This cover closes the battery bay under a floor-cleaning robot; 100,000 a year. Datum: robot's centre, x left, y rearward, z up from the floor.

- Recess in the chassis: x −68.65 to −3.15, y −98.85 to −17.15, corners 3.35, walls leaning in 1° upward, roof at z = 17.
- Screw pilots of 1.7 mm in that roof, 6.5 deep, at (−64.3, −84.5), (−64.3, −33.5), (−7.5, −77) and (−7.5, −26.5).
- The robot's underside is flat at z = 10.
- A caster swivels in a round well, 47 across, at (0, −117). It cuts one corner of the recess; the cover must complete the well's wall.
- A side brush at (−97, −92) needs a free cone: radius 38 at z = 10, 19 at z = 20.
- The battery, 38 × 73 and centred at (−37, −59.5), rests on the cover at z = 12. With the foam above it, it presses down with less than 20 N.
- Opened by screwdriver; wet floors.

The cover has to fill a recess 7 mm deep, yet carry less than 20 N. A solid block would sink and waste plastic, so it is a tray: a 2 mm skin with a 1.5 mm rim that reaches up to the recess's roof. The inside of the skin is the battery's seat at z = 12.

ABS is moulded in a plain two-part tool, as nothing is undercut. The sides taper 1° towards the floor. The gap to the chassis is 0.2 mm at the roof, where it locates the cover, and opens to about 0.45 at the underside.

Each screw passes a 7 mm post. A 4.6 mm counterbore stops at z = 15.4, which sinks the head clear of the floor and leaves 1.6 mm under it.

One corner is cut to the caster well's radius with its own 1.5 mm wall. Along the side brush the skin follows the cone upward and keeps its 2 mm, measured upright.

CAD program (OpenSCAD, mm):

```openscad
// Battery hatch.

$fn = 96;

DRAFT = 0.6;
HATCH_DRAFT = 1;
WALL = 2;
SMALL_CLEAR = 2.5;
SMALL_HEAD = 4.6;
FLOOR = 10;
FLAT_R = 118;
SLOPE_R = 145;
LEDGE = 24.5;
HATCH = [-68.3, -3.5, -98.5, -17.5];  // x0, x1, y0, y1
HATCH_R = 3;
HATCH_TOP = 17;
HATCH_SEAT = 15.4;
HATCH_SCREWS = [[-64.3, -84.5], [-64.3, -33.5], [-7.5, -77], [-7.5, -26.5]];
CASTER_AT = [0, -117];
CASTER_WELL_D = 47;
BRUSH_AT = [-97, -92];
DISH_R = [19, 38];
DISH_Z = 20;
eps = 0.01;

// How far the drafted walls have moved inwards at height z.
function inset(z) = (HATCH_TOP - z) * tan(HATCH_DRAFT);

// All that lies above the robot's underside, raised by lift.
module underside(lift) {
    low = FLOOR + lift;
    high = LEDGE + lift;
    difference() {
        rotate_extrude($fn = 360)
            polygon([[0, low], [FLAT_R, low], [SLOPE_R, high], [0, high]]);
        // dish of the brush, its cone carried on below the floor
        translate([BRUSH_AT[0], BRUSH_AT[1], 2 * FLOOR - DISH_Z + lift])
            cylinder(h = 2 * (DISH_Z - FLOOR), r1 = 2 * DISH_R[1] - DISH_R[0], r2 = DISH_R[0], $fn = 360);
    }
}

// The hatch's rounded rectangle, narrowing downwards.
module hatch_block(low, high, grow = 0) {
    hull()
        for (x = [HATCH[0] + HATCH_R, HATCH[1] - HATCH_R], y = [HATCH[2] + HATCH_R, HATCH[3] - HATCH_R])
            translate([x, y, low])
                cylinder(h = high - low, r1 = HATCH_R + grow - inset(low), r2 = HATCH_R + grow - inset(high));
}

// A round left out of the hatch's outline, widening downwards.
module round_gap(d, at, low, high) {
    translate([at[0], at[1], low])
        cylinder(h = high - low, r1 = d / 2 + inset(low), r2 = d / 2 + inset(high));
}

module shell() {
    intersection() {
        difference() {
            hatch_block(FLOOR - eps, HATCH_TOP);
            round_gap(CASTER_WELL_D, CASTER_AT, FLOOR - 1, HATCH_TOP + 1);
        }
        underside(0);
    }
}

module hollow() {
    intersection() {
        difference() {
            hatch_block(FLOOR, HATCH_TOP + eps, -1.5);
            round_gap(CASTER_WELL_D + 3, CASTER_AT, FLOOR - 1, HATCH_TOP + 1);
            for (at = HATCH_SCREWS)
                round_gap(SMALL_HEAD + 2.4, at, FLOOR - 1, HATCH_TOP + 1);
        }
        underside(WALL);
    }
}

module screw_hole() {
    depth = HATCH_SEAT - (FLOOR - 1);
    translate([0, 0, FLOOR - 1]) {
        cylinder(h = depth, d1 = SMALL_HEAD, d2 = SMALL_HEAD - 2 * depth * tan(DRAFT));
        cylinder(h = HATCH_TOP - FLOOR + 2, d = SMALL_CLEAR);
    }
}

difference() {
    shell();
    hollow();
    for (at = HATCH_SCREWS)
        translate(at) screw_hole();
}
```
